Job: hold a ball bearing's outer ring in its seat at the front of a motor, so that a push on the shaft cannot move it rearward.

Zero is the ring's rear face.
- The ring is 52 mm outside, and its face is 3 mm wide. The hub round it ends 0.2 mm lower.
- Three M4 threads in the hub, on a 60 mm circle, 120° apart. Screw heads are 7.6 mm across and 2.2 mm high.
- A 32 mm shaft collar turns in the middle, and this part must pass over it during assembly.
- Coil heads begin 4.8 mm behind zero, and that space must hold the screw heads as well.
- The shaft may be pushed rearward with 98 N.
- Dry inside the motor. 20,000 a year.

With 98 N shared by three screws and little depth to spare, a flat plate is enough. I blank it from 1.5 mm DC01 in a compound die, then tumble and zinc plate it. With the screw heads it takes 3.7 mm of the 4.8 available.

The centre hole is 45 mm. It covers the full 3 mm face of the outer ring, yet leaves 6.5 mm all round the turning collar.

The disc itself is 58 mm, too small to surround holes on a 60 mm circle, so three ears of 5.5 mm radius carry them, blended with 3 mm fillets. A full round disc of the same reach would be 71 mm across and only add weight. Because the ring stands 0.2 mm proud of the hub, the plate bears on the ring first, and the screws' force goes into the bearing.

CAD program (FreeCAD, mm):

```python
"""Bearing retainer."""

import math

import FreeCAD as App
import Part
from FreeCAD import Vector

CLEAR = {2: 2.4, 2.5: 2.9, 3: 3.4, 4: 4.5, 5: 5.5}
RETAINER_PCD = 60
RETAINER_T = 1.5
RETAINER_OD = 58
RETAINER_ID = 45
RETAINER_EAR_R = 5.5
FILLET_R = 3


def polar(r, angle):
    return Vector(r * math.cos(math.radians(angle)), r * math.sin(math.radians(angle)), 0)


RETAINER_SCREWS = [polar(RETAINER_PCD / 2, 90 + 120 * k) for k in range(3)]


def arc(a, b, c):
    return Part.Arc(a, b, c).toShape()


def fillet_arc(centre, start, end):
    middle = (start + end) * 0.5 - centre
    middle.normalize()
    return arc(start, centre + middle * FILLET_R, end)


# The fillet centres sit at this angle either side of each ear
rim_r = RETAINER_OD / 2
screw_r = RETAINER_PCD / 2
centre_r = rim_r + FILLET_R
ear_reach = RETAINER_EAR_R + FILLET_R
spread = math.degrees(
    math.acos((centre_r**2 + screw_r**2 - ear_reach**2) / (2 * centre_r * screw_r))
)

edges = []
for k, screw in enumerate(RETAINER_SCREWS):
    angle = 90 + 120 * k
    c1 = polar(centre_r, angle - spread)
    c2 = polar(centre_r, angle + spread)
    rim1 = polar(rim_r, angle - spread)
    rim2 = polar(rim_r, angle + spread)
    ear1 = screw + (c1 - screw) * (RETAINER_EAR_R / ear_reach)
    ear2 = screw + (c2 - screw) * (RETAINER_EAR_R / ear_reach)
    edges += [
        fillet_arc(c1, rim1, ear1),
        arc(ear1, polar(screw_r + RETAINER_EAR_R, angle), ear2),
        fillet_arc(c2, ear2, rim2),
        arc(rim2, polar(rim_r, angle + 60), polar(rim_r, angle + 120 - spread)),
    ]

blank = Part.Face(Part.Wire(edges))
plate = blank.extrude(Vector(0, 0, RETAINER_T))
plate = plate.cut(Part.makeCylinder(RETAINER_ID / 2, RETAINER_T))
for screw in RETAINER_SCREWS:
    plate = plate.cut(Part.makeCylinder(CLEAR[4] / 2, RETAINER_T, screw))

result = plate
Part.show(result)
```
